A toy puppy needs a nose in its own colour, and a child who pulls it off could swallow it.

- It shows through an opening in the muzzle and is fitted from inside the face.
- Behind the face stands a flat plate, 3 mm thick. The muzzle's skin lies roughly 20 mm ahead of the plate's front.
- A 2.3 × 10 tapping screw comes through a 2.6 mm hole in the plate, from behind, on the nose's middle line.
- A forward pull of 90 N must not free it.
- It sees indoor use, wet hands and mouths.
- 200,000 are needed a year, from tools that open in a straight line.

The pull has to reach the plate, so the nose is a shell with a long central stem that stands on the plate and takes the screw. Both are one ABS moulding, drawn forward, with the colour in the plastic so that nothing can be licked off.

The stem is 4.2 mm across at its foot and widens forward by the draft. Around the 1.9 mm screw hole that leaves about 11 mm² of plastic, so 90 N gives 8 MPa. The screw passes the 3 mm plate and has 7 mm left in the stem. How well its thread holds needs a pull test.

The shell is 1.2 mm thick and hollow from behind, which keeps the round front from sinking except at the stem. The stem is solid for its last 12 mm and 4.7 mm across where it meets the front, so a sink mark must be expected there. A matt grain in the mould would hide a shallow one. The shell's sides narrow toward the front, so it enters the muzzle's opening from inside.

The part in CadQuery (millimetres):

```python
"""Nose, drawn in the puppy's frame: forward is -y and up is +z. The plate's front lies at y = -17, and the screw's axis at x = 0, z = 120."""

import math
import cadquery as cq

RIB = 1.2
DRAFT, LEAD_IN = 0.6, 0.3
LEAN = math.tan(math.radians(1))  # draft of the sculpted skins
OVERRUN = math.radians(108)  # from a skin's crest to its untrimmed edge
PILOT = 1.9
BOSS = 4.8
EYE_BACK = -14
BRIDGE = 3
NOSE = ((114, 0, 3.8, 10.5, 3), (117.5, 0, 5.8, 12.4, 3), (122.3, 0, 7.2, 12.6, 3), (125.6, 0, 4.2, 9, 3))
NOSE_BACK, NOSE_SCREW = -31.5, 120


def steered(rows, t):
    """The row at t (0 to 1) on the smooth curve that the rows steer. The first and the last row only lead in and out."""
    spans = len(rows) - 3
    k = min(int(t * spans), spans - 1)
    u = t * spans - k
    a, b, c, d = (1 - u) ** 3, 3 * u**3 - 6 * u * u + 4, -3 * u**3 + 3 * u * u + 3 * u + 1, u**3
    return [(a * p + b * q + c * r + d * s) / 6 for p, q, r, s in zip(*rows[k:k + 4])]


def spot(rows, t, angle):
    """The point (across, along, height) of a form, t along its rows and at an angle from its crest. Both ends close round, and all sides lean in by the draft."""
    tip = lambda row, k: (row[0], row[1], k * row[2], k * row[3], row[4])
    along, middle, half, height, n = steered((tip(rows[0], -1), tip(rows[0], 0), *rows, tip(rows[-1], 0), tip(rows[-1], -1)), t)
    full = (abs(math.sin(angle)) ** n + abs(math.cos(angle)) ** n) ** (-1 / n)
    across, up = half * full * math.sin(angle), height * full * math.cos(angle)
    centre, reach = (rows[-1][0] + rows[0][0]) / 2, (rows[-1][0] - rows[0][0]) / 2
    return middle + across * (1 - LEAN * up / max(r[2] for r in rows)), along - (along - centre) * LEAN * up / reach, up


def skin(rows, back, inset=0.0, fine=(36, 36)):
    """One smooth face lofted over a form, inset from it. It runs on past the parting plane, y = back."""
    grid, ribs = [], []
    for i in range(fine[0]):
        grid.append([])
        for j in range(fine[1]):
            u, v = 2 * i / (fine[0] - 1) - 1, 2 * j / (fine[1] - 1) - 1
            out = math.hypot(u, v)
            side, crest = math.sin(out * OVERRUN) / out, math.cos(out * OVERRUN)
            across, along, up = spot(rows, 0.5 + math.asin(v * side) / math.pi, math.atan2(u * side, crest))
            grid[i].append((across, back - up, along))
    for i, row in enumerate(grid):
        points = []
        for j, point in enumerate(row):
            a = cq.Vector(*grid[min(i + 1, fine[0] - 1)][j]) - cq.Vector(*grid[max(i - 1, 0)][j])
            b = cq.Vector(*row[min(j + 1, fine[1] - 1)]) - cq.Vector(*row[max(j - 1, 0)])
            points.append(cq.Vector(*point) - a.cross(b).normalized() * inset)
        ribs.append(cq.Wire.assembleEdges([cq.Edge.makeSpline(points, parameters=list(range(fine[1])))]))
    return cq.Solid.makeLoft(ribs).Faces()[0]


def under(face, stock):
    """The part of stock that lies under a skin."""
    return min(stock.split(face).Solids(), key=lambda s: s.Volume())


def peg(d, tip, root, draft=DRAFT):
    """A round boss or core pin, d across at its tip, that grows by the draft toward its root."""
    way = cq.Vector(*root) - cq.Vector(*tip)
    return cq.Solid.makeCone(d / 2, d / 2 + way.Length * math.tan(math.radians(draft)), way.Length, cq.Vector(*tip), way)


def lead_in(d, mouth, end):
    """The chamfer at the mouth of a hole."""
    return cq.Solid.makeCone(d / 2 + LEAD_IN, d / 2 - LEAD_IN, 2 * LEAD_IN, cq.Vector(*mouth), cq.Vector(*end) - cq.Vector(*mouth))


def pilot(mouth, end):
    """The hole in which a tapping screw cuts its thread. It narrows by the draft."""
    d = PILOT - 2 * math.dist(mouth, end) * math.tan(math.radians(DRAFT))
    return cq.Workplane(obj=peg(d, end, mouth)).union(cq.Workplane(obj=lead_in(PILOT, mouth, end)))


def nose_form(inset, past=0):
    """The solid between the nose's skin and its parting plane, or a plane that lies past it."""
    stock = cq.Workplane("XZ", origin=(0, NOSE_BACK + past, 0)).rect(500, 500).extrude(100)
    return cq.Workplane(obj=under(skin(NOSE, NOSE_BACK, inset), stock.val()))


stem = peg(BOSS - 0.6, (0, EYE_BACK - BRIDGE, NOSE_SCREW), (0, -43.3, NOSE_SCREW))

result = (
    nose_form(0)
    .cut(nose_form(RIB, 0.3))
    .union(cq.Workplane(obj=stem))
    .cut(pilot((0, EYE_BACK - BRIDGE, NOSE_SCREW), (0, -31, NOSE_SCREW)))
)
```
